The tail of a rocking wheel arm ends short of the castor it has to carry. This part bridges the gap. Datum: the castor's swivel axis, at the top of its plate.
- Castor plate: 85 mm wide, 100 mm long, four M8 at 60 by 80 mm.
- Arm: 15 mm thick, its top edge level with the datum, ending 77 mm ahead of the swivel and running on forward.
- The arm pivots 245 mm ahead and 25 mm below, 2.5° each way. The chassis is 25.4 mm above the datum.
- A 16 mm plunger presses on its top 95 mm ahead, an 8 mm stop screw 55 mm ahead. The plunger comes out of a 24 mm neck, which hangs below the chassis and ends 17.5 mm above the datum.
- Load: up to 1,470 N at the castor, up to 30 mm off the swivel, while the plunger holds the arm down.
- 120 a year, indoor floors with some oil.

Thickness is caught between strength and headroom. With the castor trailing backward, 1,470 N acts 107 mm behind the arm's end: 157 N m. At that line the plate is 76 mm wide, and 9.53 mm of S235 sees 137 MPa. When the tail swings up 2.5° its rear edge rises 13 mm, which leaves 3 mm under the chassis, and the plate comes within 0.9 mm of the plunger's neck, so the next plate up, 12.7 mm, would touch both.

The outline is laser cut: 86 mm wide over the castor's plate, tapering from 60 mm ahead of the swivel to 32 mm at the front end, 150 mm ahead. That puts 73 mm on the arm's edge for welding and leaves flat metal under both plunger and stop screw.

The M8 holes are countersunk, as a raised head would use up the 3 mm. Corners are rounded to 6 mm.

CAD program (CadQuery, mm):

```python
"""Castor seat. About the castor's swivel; its neck lies on the swing arm's tail."""

import cadquery as cq

LUG_T = 9.53
CLEAR = {3: 3.4, 4: 4.5, 5: 5.5, 6: 6.6, 8: 9, 10: 11}  # ISO 273 clearance holes
CASTOR_HX = 80
CASTOR_HY = 60
SINK_D = 18
CASTOR_PITCH = (CASTOR_HY, CASTOR_HX)
SEAT = (86, 102)
SEAT_T, SEAT_NECK, SEAT_REACH, SEAT_TAPER, SEAT_R = LUG_T, 32, 150, 60, 6  # the rear castor's seat, welded on the swing arm's tail

wide, long = SEAT[0] / 2, SEAT[1] / 2
seat = (
    cq.Workplane("XY")
    .polyline([(SEAT_NECK / 2, -SEAT_REACH), (wide, -SEAT_TAPER), (wide, long), (-wide, long), (-wide, -SEAT_TAPER), (-SEAT_NECK / 2, -SEAT_REACH)])
    .close()
    .extrude(SEAT_T)
    .edges("|Z")
    .fillet(SEAT_R)
    .faces(">Z")
    .workplane(origin=(0, 0, SEAT_T))
    .rarray(*CASTOR_PITCH, 2, 2)
    .cskHole(CLEAR[8], SINK_D, 90)
)

result = seat
```
